- Stiffens the joint between a stool's seat board and the wooden spindle that carries it, and passes the turning force between them.
- Datum: the spindle's axis and the board's underside.
- Spindle: a head 59.9 mm across runs from the datum to 18 mm below it. Above, a tenon 47.9 mm across goes 24 mm into the board. An 8 mm dowel crosses the head along y, 9 mm below the datum.
- Board: four pilot holes of 2.8 mm, 21 mm deep, at x = ±50, y = ±30, for 4 × 35 mm countersunk screws.
- Air vents in the board start 95 mm from the axis and must stay open.
- At the lowest setting the seat comes to rest, through this part, on a flat wooden block 72 mm wide.
- Loads: 110 Nm of tilt from a leaning sitter; about 8 Nm of turning.
- One per stool, 120 a year; dry rooms.

The tenon alone would press on the board's socket with 6 × 110,000 / (48 × 24²) = 24 MPa. Adding 18 mm of close-fitting bore round the head makes the socket 42 mm deep, and the peak falls to about 7 MPa.

Plywood suits this: its crossed plies don't split round a 60 mm hole, and it moves with the board it is glued to. It is routed from one face; only the dowel's hole is drilled from the edge, through this part and the spindle's head together, once the glue between them has set.

At 140 × 90 mm it leaves 15 mm of wood beside the bore, where the dowel passes, and at least 15 mm from each screw to the edge. Its corners, rounded to 12 mm, stay clear of the vents. The thickness equals the head's length, so a flat face lands on the block; the lower edge is eased by 2 mm.

The screw holes are 4.5 mm, with countersinks that let the heads in by 3 mm. The points then reach 20 mm into the board, and no steel touches the block.

CAD program (CadQuery, mm):

```python
"""Cleat. Its underside is at z = 0; the datum, the board's underside, is at z = 18."""

import cadquery as cq

EASE = 2  # radius round the lower edge
HEAD_D = 60
CLEAT_L, CLEAT_W, CLEAT_T, CLEAT_CORNER = 140, 90, 18, 12
PIN_D = 8
SCREW_D = 4
SCREW_SINK = 3
SCREW_X = 100
SCREW_Y = 60
CLEARANCE_D = 4.5

cleat = (
    cq.Workplane("XY")
    .box(CLEAT_L, CLEAT_W, CLEAT_T, centered=(True, True, False))
    .edges("|Z")
    .fillet(CLEAT_CORNER)
    .faces("<Z")
    .edges()
    .fillet(EASE)
    .faces(">Z")
    .workplane()
    .hole(HEAD_D)
    .faces("<Z")
    .workplane()
    .rarray(SCREW_X, SCREW_Y, 2, 2)
    .cskHole(CLEARANCE_D, 2 * (SCREW_D + SCREW_SINK), 90)
)

pin = (
    cq.Workplane("XZ", origin=(0, 0, CLEAT_T / 2))
    .circle(PIN_D / 2)
    .extrude(CLEAT_W / 2, both=True)
)

result = cleat.cut(pin)
```
